To sharpen a cloth cutter's knife, the user presses a grinding stone against it with a finger. This shaft carries the stone and slides in a fixed brass sleeve.

Datum: the sleeve's end on the stone's side. The sleeve has a 6 mm bore and is 22 mm long.

- The stone turns on a ball bearing, 5 × 13 × 4 mm, which at rest lies 4.5 to 8.5 mm outside the datum. Its inner ring must be clamped.
- Stroke: 3.6 mm to the knife; never more than 4.5 mm.
- Return spring on the other end of the sleeve: 7.8 mm inside, 9.4 mm outside, 14 mm long at rest.
- The shaft needs a rest stop against the spring, and a comfortable place for a finger.
- A thumb may press with 50 N. The knife meets the stone 6 to 16 mm off the shaft's axis.
- Grit and oil; 4,000 a year.

Everything on this shaft is round, so I turn it from 303 stainless bar, which machines well and doesn't rust under wet grit. The sliding part is 5.95 mm in the 6 mm bore.

At the stone's end a 4.99 mm seat takes the bearing. It stops 0.25 mm short of the bearing's outer face, so a washer and an M2.5 screw in the end clamp the inner ring against the shoulder. A groove 0.75 mm wide holds a clip, which meets the sleeve at rest.

At the other end a 12 mm head is both button and spring seat. Below it a 7.4 mm collar centres the spring. The collar meets the sleeve after 4.5 mm and limits the stroke.

The groove, 4 mm across, is the weakest section. A 50 N thumb acting 16 mm off axis gives 800 Nmm / 6.3 mm³ = 127 MPa, which this steel carries: even annealed, it yields only at about 200 MPa.

The model, in FreeCAD:

```python
"""Sharpener shaft, button up. The datum, the sleeve's end on the stone's side, is at z = 15."""

import FreeCAD as App
import Part
from FreeCAD import Vector

PITCH = {2: 0.4, 2.5: 0.45, 4: 0.7, 5: 0.8, 6: 1}
STONE_BORE, STONE_BEARING_W = 5, 4  # shielded 695 bearing
STROKE, STONE_RECESS, STONE_THREAD, PLUNGER_D, PLUNGER_SPRING = 3, 3.5, 5.5, 6, (0.8, 9.4, 14)
STONE_BEARING_Z = STROKE + STONE_RECESS
PLUNGER_TIP = STONE_BEARING_Z + 0.25
FULL_STROKE = 4.5
SLEEVE_Z = 15
SLEEVE_TOP = 37


def step(d, z0, z1):
    """One diameter of a shaft from z0 up to z1."""
    return Part.makeCylinder(d / 2, z1 - z0, Vector(0, 0, z0))


def tapped(d, depth, z):
    """A blind thread up from z, drilled three pitches deeper."""
    r, end = (d - PITCH[d]) / 2, depth + 3 * PITCH[d]
    tip = Part.makeCone(r, 0, 0.6 * r, Vector(0, 0, z + end))
    return step(d, z, z + depth).multiFuse([step(2 * r, z, z + end), tip])


button, shoulder = SLEEVE_TOP + PLUNGER_SPRING[2], STONE_BEARING_Z + STONE_BEARING_W
cap = step(12, button, button + 4)
cap = cap.makeChamfer(1, [e for e in cap.Edges if e.BoundBox.ZMin > button + 3])
shaft = step(STONE_BORE - 0.01, PLUNGER_TIP, shoulder).multiFuse([
    step(PLUNGER_D - 0.05, shoulder, SLEEVE_Z - 0.75),
    step(4, SLEEVE_Z - 0.75, SLEEVE_Z),  # groove for a DIN 6799 clip
    step(PLUNGER_D - 0.05, SLEEVE_Z, SLEEVE_TOP + FULL_STROKE),
    step(7.4, SLEEVE_TOP + FULL_STROKE, button),
    cap,
])
result = shaft.cut(tapped(2.5, STONE_THREAD, PLUNGER_TIP)).removeSplitter()
Part.show(result)
```
